- Hinge shaft between a robot's forearm and the two cheeks of its wrist.
- Datum: the floor of an 81 mm recess, 6 mm deep, in the outer face of the first cheek. Distances run inward.
- First cheek: 45 H7 bore from 0 to 31 mm, six M6 threads on a 64 mm circle.
- Forearm: a 45 mm lip seal from 38 to 45 mm; tapered bearings of 35 mm bore at 46–64 and 115–133 mm, with a spacer between.
- Second cheek: starts at 148 mm. A sleeve in it ends against the last bearing at 133 mm; its 35 mm bore reaches to 153 mm, and an M12 screw comes through it.
- The bearings' inner rings must be clamped endwise.
- Load: up to 6 kN on each bearing, with the swinging load's jerks.
- 300 a year; dusty.

Everything sits on one axis, so this is a lathe part, in 42CrMo4 for the jerks.

It goes in from one side and steps down on the way. An 80 mm flange, 8 mm thick, lies in the recess and takes six countersunk M6 screws. Next comes a length 45 mm thick that fills the cheek's bore and runs on under the seal's lip. Its end, at 46 mm, is the shoulder for the first bearing. From there the shaft is 35 mm thick and ends at 151 mm, 2 mm short of the sleeve's floor. So the M12 screw pulls the sleeve against the bearings, not against the shaft's end.

Each bearing's middle is 24 mm from its cheek. 6 kN there make 144 Nm, or 34 MPa in the 35 mm section. Only the flange's outside is painted; the seats are masked.

The part in build123d (millimetres):

```python
"""Wrist shaft, along z. The recess's floor, from which the brief measures, is at z = 106, and inward is -z."""

import math
from collections import namedtuple
from build123d import *

DRAFT = 1
LEAD_IN, CUTTER_R, REAM_STOCK = 0.8, 10, 0.15
CHAMFER_TIP = 2
PITCH = {3: 0.5, 4: 0.7, 5: 0.8, 6: 1, 8: 1.25, 10: 1.5, 12: 1.75, 16: 2, 20: 2.5}
CLEAR = {3: 3.4, 4: 4.5, 5: 5.5, 6: 6.6, 8: 9, 10: 11, 12: 13.5, 16: 17.5}
CORE = {3: 2.5, 4: 3.3, 5: 4.2, 6: 5, 8: 6.8, 10: 8.5, 12: 10.2, 16: 14, 20: 17.5}
WAYS = {"+X": (1, 0, 0), "-X": (-1, 0, 0), "+Y": (0, 1, 0), "-Y": (0, -1, 0), "+Z": (0, 0, 1), "-Z": (0, 0, -1)}
BACK_STOP = 37  # "+XZ" points this many degrees above +X; the shaft needs none of the three slanted ways
WAYS |= {sign + "XZ": tuple(Vector(s, 0, 0).rotate(Axis.Y, -BACK_STOP)) for sign, s in (("+", 1), ("-", -1))}
RIM_ANGLE = 59  # "+ZX" points this many degrees above +X
WAYS |= {sign + "ZX": tuple(Vector(s, 0, 0).rotate(Axis.Y, -RIM_ANGLE)) for sign, s in (("+", 1), ("-", -1))}
ELBOW_SLANT = 33  # "+XXZ" points this many degrees above +X
WAYS |= {sign + "XXZ": tuple(Vector(s, 0, 0).rotate(Axis.Y, -ELBOW_SLANT)) for sign, s in (("+", 1), ("-", -1))}


def at(point, way="+Z"):
    """A place whose z points along way."""
    return Plane(point, x_dir=(0, 1, 0) if "X" in way else (1, 0, 0), z_dir=WAYS[way]).location


def polar(r, angle):
    return r * math.cos(math.radians(angle)), r * math.sin(math.radians(angle))


def evenly(count, first=0):
    return [first + 360 * k / count for k in range(count)]


def ring(centre, way, d, angles):
    """Points on a bolt circle."""
    return [tuple((at(centre, way) * Pos(*polar(d / 2, a))).position) for a in angles]


class Hub(tuple):
    """A circle (x, y, r) that an outline wraps round."""


def outline(nodes):
    """A face, counter-clockwise through corners (x, y), rounded corners (x, y, r) and hubs."""
    centres = [Vector(n[0], n[1]) for n in nodes]
    wraps = [n[2] if isinstance(n, Hub) else 0 for n in nodes]
    sides = []
    for k, a in enumerate(centres):
        b, ra, rb = centres[(k + 1) % len(nodes)], wraps[k], wraps[(k + 1) % len(nodes)]
        way = (b - a).normalized().rotate(Axis.Z, math.degrees(math.asin((ra - rb) / (b - a).length)))
        out = Vector(way.Y, -way.X)
        sides.append([a + out * ra, b + out * rb, way])
    for k, n in enumerate(nodes):
        if len(n) > 2 and not wraps[k]:
            back = n[2] * math.tan(math.radians(sides[k - 1][2].get_angle(sides[k][2])) / 2)
            sides[k - 1][1] -= sides[k - 1][2] * back
            sides[k][0] += sides[k][2] * back
    edges = []
    for k, (start, end, _) in enumerate(sides):
        if len(nodes[k]) > 2:
            edges.append(Edge.make_tangent_arc(sides[k - 1][1], sides[k - 1][2], start))
        edges.append(Edge.make_line(start, end))
    return Face(Wire(edges))


def oblong(x0, y0, x1, y1, r=0):
    return outline([(x, y, r) if r else (x, y) for x, y in ((x0, y0), (x1, y0), (x1, y1), (x0, y1))])


def laid(face, axis, level):
    """An outline laid across an axis: it reads (y, z) across X, (x, z) across Y and (x, y) across Z."""
    return {"X": Plane.YZ.offset(level), "Y": Plane.XZ.offset(-level), "Z": Plane.XY.offset(level)}[axis].location * face


def slab(face, axis, low, high, parting=None, edge=0):
    """An outline extruded from low to high; with a parting it has draft from there, and edge rounds its free ends."""
    along = Vector(WAYS["+" + axis])
    with BuildPart() as part:
        if parting is None:
            extrude(laid(face, axis, low), high - low, along)
        for end in (low, high) if parting is not None else ():
            if end != parting:
                start = laid(face, axis, parting)
                start = start if start.normal_at().dot(along) * (end - parting) > 0 else -start
                extrude(start, abs(end - parting), taper=DRAFT)
        if edge:
            ends = [end for end in (low, high) if end != parting]
            fillet([e for e in part.edges() if any(abs(e.position_at(0.3).dot(along) - end) < 1e-4 for end in ends)], edge)
    return part.part


def turned(profile, place=Location()):
    """A body of revolution about z from its section (r, z)."""
    with BuildPart() as part:
        revolve(laid(outline(profile), "Y", 0), Axis.Z)
    return place * part.part


Cut = namedtuple("Cut", "kind way spots d depth cored above edges turn", defaults=(0, 0, (), 0))


def tapped(way, spots, d, depth, above=0):
    return Cut("tap", way, spots, d, depth, 0, above)


def sunk(way, spots, d, depth):
    """A clearance hole for an ISO 10642 countersunk screw."""
    return Cut("sink", way, spots, d, depth)


def pointed(d, depth):
    """The end of a drilled hole, from the axis outward."""
    return [(0, -depth - d / 2 * math.tan(math.radians(20))), (d / 2, -depth)]


def cutters(c):
    """What a machined feature takes away."""
    r, top = c.d / 2, c.above + 0.01
    if c.kind == "flat":
        place = at(c.spots[0], c.way) * Rot(0, 0, c.turn)
        x, y, _ = (place.inverse() * Pos(c.spots[1])).position
        return [place * slab(oblong(min(x, 0), min(y, 0), max(x, 0), max(y, 0), CUTTER_R), "Z", 0, top + 1)]
    if c.kind == "slot":
        place = at(c.spots[0], c.way)
        x, y, _ = (place.inverse() * Pos(c.spots[1])).position
        slot = outline([Hub((0, 0, r)), Hub((x, y, r))])
        return [place * slab(slot, "Z", -c.depth, -LEAD_IN).fuse(Solid.extrude_taper(laid(slot, "Z", -LEAD_IN), (0, 0, 2 * LEAD_IN), -45))]
    if c.kind == "edge":
        vee = outline([(-c.depth - 1, 1), (CHAMFER_TIP - c.depth, -CHAMFER_TIP), (2 * CHAMFER_TIP - c.depth + 1, 1)])
        sections = [Plane(e @ 0, x_dir=(e % 0).cross(Vector(WAYS[c.way])), z_dir=-(e % 0)).location * vee for e in c.edges]
        return [
            Solid.extrude(s, e @ 1 - e @ 0) if e.geom_type == GeomType.LINE else Solid.revolve(s, round(math.degrees(e.length / e.radius), 9), Axis(e.arc_center, WAYS[c.way]))
            for s, e in zip(sections, c.edges)
        ]
    if c.kind == "face":
        section = [(0, 0), (r, 0), (r, top + 1), (0, top + 1)]
    elif c.kind == "pocket":
        section = [(0, -c.depth), (r, -c.depth), (r, top), (0, top)]
    elif c.kind == "seat":
        section = [(0, -c.depth), (r, -c.depth), (r, -LEAD_IN), (r + LEAD_IN, 0), (0, 0)]
    elif c.kind == "mouth":
        section = [(0, -c.depth), (r, -c.depth), (r + c.depth + CHAMFER_TIP, CHAMFER_TIP), (0, CHAMFER_TIP)]
    elif c.kind == "journal":
        section = [(r, -c.depth), (c.cored / 2 + 2, -c.depth), (c.cored / 2 + 2, 1), (r - LEAD_IN, 1), (r - LEAD_IN, 0), (r, -LEAD_IN)]
    elif c.kind == "drill":
        section = [*pointed(c.d, c.depth), (r, top), (0, top)]
    elif c.kind == "ream":
        section = [*pointed(c.d - REAM_STOCK, c.depth), (r, -c.depth), (r, -LEAD_IN), (r + LEAD_IN, 0), (r + LEAD_IN, 1), (0, 1)]
    elif c.kind == "tap":
        section = [*pointed(CORE[c.d], c.depth + 3 * PITCH[c.d]), (CORE[c.d] / 2, -c.depth), (r, -c.depth), (r, top), (0, top)]
    else:
        rim, bore = 1.12 * c.d + 0.1, CLEAR[c.d] / 2
        section = [*pointed(2 * bore, c.depth), (bore, bore - rim), (rim, 0), (0, 0)]
    tool = turned(section)
    return [at(spot, c.way) * tool for spot in c.spots]


def machine(cuts):
    """Cuts the features into the part that is being built."""
    for c in cuts:
        add(cutters(c), mode=Mode.SUBTRACT)


FORE_Y = (-35, 68)
WRIST_BEARING = (35, 62, 18, 14)
WRIST_SEAL = (45, 62, 7)
WRIST_Y = (-80, 112)
WRIST_SHAFT_CIRCLE = 64
WRIST_RINGS = (FORE_Y[0] + 8, FORE_Y[1] - 8)
SHAFT_R, SEAL_R, SHAFT_END, SHAFT_FLANGE = WRIST_BEARING[0] / 2 - 0.005, WRIST_SEAL[0] / 2 - 0.01, -45, WRIST_Y[1] - 6
WRIST_SHAFT = [(0, SHAFT_END), (SHAFT_R - 1, SHAFT_END), (SHAFT_R, SHAFT_END + 1), (SHAFT_R, WRIST_RINGS[1]), (SEAL_R - 1, WRIST_RINGS[1]), (SEAL_R, WRIST_RINGS[1] + 1), (SEAL_R, SHAFT_FLANGE), (40, SHAFT_FLANGE), (40, SHAFT_FLANGE + 7), (39, SHAFT_FLANGE + 8), (0, SHAFT_FLANGE + 8)]
WRIST_SHAFT_CUTS = [tapped("-Z", [(0, 0, SHAFT_END)], 12, 24), sunk("+Z", ring((0, 0, SHAFT_FLANGE + 8), "+Z", WRIST_SHAFT_CIRCLE, evenly(6)), 6, 9)]
profile = WRIST_SHAFT
cuts = WRIST_SHAFT_CUTS

with BuildPart() as part:
    revolve(laid(outline(profile), "Y", 0), Axis.Z)
    machine(cuts)

result = part.part
```
